Two of these, one on each side, join a level tube to an upright tube in a drone's camera mount.
- Each tube is held in clamp blocks 24 mm thick, and the plates lie on the blocks' two faces.
- Datum: where the tubes' axes cross, x forward along the level tube, z up.
- M3 bolts pass through at x = -13, 13, 22 and 35 mm, each at z = 13 and -13 mm. The first two pairs hold the upright tube, the others the level one.
- The upright tube carries the camera ahead of it. In a 2 g pull-up that twists the joint with about 7 N m and pulls it down with 60 N.
- A controller's case stands on the upper edges, 17 mm above the datum.
- 60 a year.

The twist is carried by bolts pressing on their holes. The four bolts of the level tube are the closer group, 14.5 mm from their centre in each of two plates: 7 N m / (8 x 14.5 mm) is about 60 N a hole, and the downward pull adds 8 N. On 3 mm of bolt and 2 mm of plate that is 11 MPa, light work for phenolic laminate. So 2 mm sheet is enough, and routing gives outline and holes in one setting.

The plate is a plain rectangle, 62 x 34 mm. Its height puts the upper edge level with the case and leaves 2.4 mm beyond the 3.2 mm holes. The closest holes are 9 mm apart, with 5.8 mm of laminate between them. The corners are rounded to 4 mm. The plate is symmetrical about the level axis, so the same piece fits both sides.

The model, in build123d:

```python
"""Corner plate, lying flat. The brief's datum is at x = -124, y = 0; y here is the brief's z."""

from build123d import *

M3_CLEAR = 3.2
PLATE = 2
GRIP_L = 34
GRIP_BOLTS = 26
DROP_X = -124
CORNER_GRIP_XS = (-102, -89)
CORNER_REAR, CORNER_FRONT, CORNER_R = -146, -84, 4
CORNER_BOLTS = [(x + dx, dz) for x, dx in [(x, 0) for x in CORNER_GRIP_XS] + [(DROP_X, s * GRIP_BOLTS / 2) for s in (1, -1)]
                for dz in (GRIP_BOLTS / 2, -GRIP_BOLTS / 2)]

with BuildPart() as plate:
    with BuildSketch():
        with Locations((CORNER_REAR, 0)):
            RectangleRounded(CORNER_FRONT - CORNER_REAR, GRIP_L, CORNER_R, align=(Align.MIN, Align.CENTER))
        with Locations(*CORNER_BOLTS):
            Circle(M3_CLEAR / 2, mode=Mode.SUBTRACT)
    extrude(amount=PLATE)

result = plate.part
```
